Design the lever by which a hydraulic cylinder tilts a fan cannon. One sits on each side of the barrel. Sizes are from the trunnion's axis, with the barrel level.

- A round steel boss of 76 mm, on that axis, stands out of the barrel and takes the torque. A weld bead runs round its foot on the barrel.
- The cylinder turns on a stud with a 25 mm spigot, 10 mm long, 220 mm forward and 55 mm below.
- The cylinder pushes with up to 16 kN, roughly upright at every tilt. Its middle runs 31.5 mm out from the barrel's side. The barrel tilts from 20 degrees down to 50 up.
- The lever lies flat against the barrel's side, 744 mm across. Room: 400 mm forward, 100 back, 180 up and down.
- A welding jig needs two M8 threads: 190 forward and 25 below, 256 forward and 144 below.
- Heat and spray; 80 a year.

The cylinder works alongside the barrel, close to it, so a flat plate does the job, though the push also twists it. I laser-cut it from 10 mm S355, the length of the stud's spigot.

The narrowest place is just ahead of the boss, where the plate is about 100 mm deep. Some 100 mm from the stud the moment is 1.6 kN m, which gives 1.6e6 / (10 x 100 x 100 / 6) = 96 MPa at the edges. The twist weighs more. The cylinder's middle runs 31.5 - 5 = 26.5 mm outside the plate's, and 16 kN there makes 424 N m. That puts 424,000 / (0.312 x 100 x 10 x 10) = 136 MPa of shear on the faces, and at mid-depth the push itself adds 1.5 x 16,000 / (10 x 100) = 24 MPa. The 160 MPa together count as 1.73 x 160 = 277 MPa. With the barrel raised 50 degrees it is worse: the upright push then leans forward along the plate, and bends it flatwise too, by 424,000 x sin 50 / (100 x 10 x 10 / 6) = 195 MPa. It also pulls with 16,000 x sin 50 / (10 x 100) = 12 MPa, while the bending at the edges falls to 96 x cos 50 = 62 MPa and the twist to 136 x cos 50 = 87 MPa. Near an edge that makes sqrt(269 x 269 + 3 x 87 x 87) = 308 MPa against a yield of 355, so the plate holds, with a factor of 1.15. Round the boss the plate widens again, to surround the weld that passes the torque on.

The 76.3 mm hole has a 4 mm bevel on both faces. The inner one clears the bead at the boss's foot; the outer one is the groove for the lever's own weld. With both faces alike, the same piece fits left and right. The stud's hole is 25.3 mm, and the two jig holes are tapped M8. A tail runs on forward below the stud.

The model, in build123d:

```python
"""Tilt lever. z runs to the rear and x up, with the trunnion's axis at z = 935, x = 0; y = 0 is the plate's middle."""

import math
from build123d import *

WELD_GAP = 0.15
BOSS_D = 76
STUD_D = 25
TRUNNION_S = 935
LEVER_BEVEL = 4
LEVER_T, LEVER_PIN, LEVER_SCREWS = 10, (715, -55), [(745, -25), (679, -144)]  # (z, x)
LEVER_LINE = [(695, -8, 12), (566, -152, 8), (667, -164, 20), (990, -52, 30), (990, 52, 30), (930, 124, 50), (822, 124, 20), (812, -8, 20)]


def rounded(corners, closed=False):
    """Lines and arcs through corners, each (u, v) or (u, v, radius)."""
    points, stops, edges = [Vector(*c[:2]) for c in corners], [], []
    for k, (corner, p) in enumerate(zip(corners, points)):
        if len(corner) < 3:
            stops.append((p, p, p))
            continue
        a, b = (points[k - 1] - p).normalized(), (points[(k + 1) % len(points)] - p).normalized()
        half, r = math.radians(a.get_angle(b)) / 2, corner[2]
        stops.append((p + a * r / math.tan(half), p + (a + b).normalized() * (r / math.sin(half) - r), p + b * r / math.tan(half)))
    for k, (start, middle, end) in enumerate(stops):
        following = stops[(k + 1) % len(stops)][0]
        if (end - start).length > 1e-5:
            edges.append(Edge.make_three_point_arc(start, middle, end))
        if (closed or k + 1 < len(stops)) and (following - end).length > 1e-5:
            edges.append(Edge.make_line(end, following))
    return edges


def outline(*corners):
    return Face(Wire(rounded(corners, closed=True)))


def holes(d, spots):
    """Round holes in the sketch that is open."""
    return Sketch([Face(Wire.make_circle(d / 2, Plane((*spot, 0)))) for spot in spots])


SUB = Mode.SUBTRACT
bevelled = True

with BuildPart() as part:
    with BuildSketch(Plane.ZX):
        add(outline(*LEVER_LINE))
        add(holes(BOSS_D + 2 * WELD_GAP, [(TRUNNION_S, 0)]), mode=SUB)
        add(holes(STUD_D + 0.3, [LEVER_PIN]), mode=SUB)
        add(holes(8, LEVER_SCREWS), mode=SUB)  # for the welding jig; screws blank them
    extrude(amount=LEVER_T / 2, both=True)
    if bevelled:  # room for the boss's weld to the casing, and a groove for its own
        chamfer([e for e in part.edges().filter_by(GeomType.CIRCLE) if abs(e.radius - BOSS_D / 2 - WELD_GAP) < 0.01], LEVER_BEVEL)

result = part.part
```
